Needed 300 times a year, this cap closes the rear bearing of a tool changer's camshaft and sets the preload of its two taper bearings through a shim chosen at assembly. The datum is the back face of the gear housing: there the bearing carrier has a recess 104.4 mm across and 7 mm deep with six M5 threads on a 92 mm circle, then a 62 mm bore in which the cup's back lies 8.75 mm deep behind a shim of nominally 0.5 mm, while the shaft ends 10 mm deep. Camshaft thrust on the cap reaches 5.4 kN, oil splashes inside without pressure, and the machine's plate is cut away behind the cap, leaving at least 10 mm free.

The cap has to reach the shim and seal at the same time. A 104 x 7 mm flange fills the recess, and a 61.95 mm spigot reaches 1.25 mm further, which with the 0.5 mm shim meets the cup at 8.75 mm. The spigot's end is hollowed 54 mm across and 3 mm deep, so a ring about 3.5 mm wide, inside the 0.5 mm chamfer, does the pressing.

An O-ring of 2 mm cord lies in a 1.55 mm deep groove in the flange's face, between spigot and screws, squeezed by 0.45 mm.

Six M5 screws share 5.4 kN, 0.9 kN each. Their heads are sunk 5.2 mm; the 1.8 mm left under them sees about 19 MPa in shear. An 80 mm boss stands 4 mm proud of the housing, inside the free space. The cap is turned from C45 bar and blackened.

The part in build123d (millimetres):

```python
"""Rear cap. Its spigot preloads the camshaft's bearings through the shim.

z = 0 is the boss's outer face; z points into the housing, whose back face lies at z = 4.
"""

from math import cos, radians, sin
from build123d import *

def bolt_circle(d, count, start=0):
    return [(d / 2 * cos(a), d / 2 * sin(a)) for a in (radians(start + 360 * k / count) for k in range(count))]


def long(steps):
    """Turned pieces are lists of steps (diameter, length), from z = 0 up."""
    return sum(length for _, length in steps)


CLEAR = {5: 5.5, 6: 6.6, 8: 9}  # ISO 273 holes
SINK = {5: (9.5, 5.2), 6: (11, 6.5), 8: (14, 8.5)}  # counterbores for ISO 4762 heads
EDGE = 0.5
GROOVE_W = 2.8
GROOVE_DEEP = 1.55
REAR_SHIM = 0.5
REAR_CAP, REAR_CAP_HOLLOW, REAR_CAP_RING = [(80, 4), (104, 7), (61.95, 1.75 - REAR_SHIM)], (54, 3), 72
REAR_CAP_BOLTS = bolt_circle(92, 6, 30)
DOWN = (Align.CENTER, Align.CENTER, Align.MAX)


def outline(steps, bore=False, edge=EDGE):
    """Corners (r, z) of a stepped shaft or bore, its outside edges chamfered."""
    side, z, corners = -1 if bore else 1, 0, []
    for k, (d, length) in enumerate(steps):
        before, after = [n not in range(len(steps)) or side * (d - steps[n][0]) > 2.4 * edge for n in (k - 1, k + 1)]
        corners += [(d / 2 - side * edge, z), (d / 2, z + edge)] if before else [(d / 2, z)]
        z += length
        corners += [(d / 2, z - edge), (d / 2 - side * edge, z)] if after else [(d / 2, z)]
    return corners


def turned(steps, bore=None, edge=EDGE):
    inside = outline(bore, bore=True) if bore else [(0, 0), (0, long(steps))]
    with BuildSketch() as half:
        Polygon(*outline(steps, edge=edge), *inside[::-1], align=None)
    revolve(Plane.XZ * half.face(), Axis.Z)


def groove(root, z, width, outer=200):
    with BuildSketch(Plane.XY.offset(z)) as ring:
        Circle(outer / 2)
        Circle(root / 2, mode=Mode.SUBTRACT)
    extrude(ring.sketch, width / 2, both=True, mode=Mode.SUBTRACT)


def face_at(z, way=1):
    """A face square to the axis that looks up or down; x keeps its direction."""
    return Plane((0, 0, z), (1, 0, 0), (0, 0, way))


def bored(d, depth):
    Cylinder(d / 2, depth, align=DOWN, mode=Mode.SUBTRACT)


def sunk(d, depth):
    bored(CLEAR[d], depth)
    bored(*SINK[d])


with BuildPart() as cap:
    turned(REAR_CAP)
    groove(REAR_CAP_RING - GROOVE_W, long(REAR_CAP[:2]), 2 * GROOVE_DEEP, REAR_CAP_RING + GROOVE_W)
    with Locations(face_at(long(REAR_CAP))):
        bored(*REAR_CAP_HOLLOW)
    with Locations(face_at(REAR_CAP[0][1], -1)), Locations(*REAR_CAP_BOLTS):
        sunk(5, REAR_CAP[1][1])

result = cap.part
```
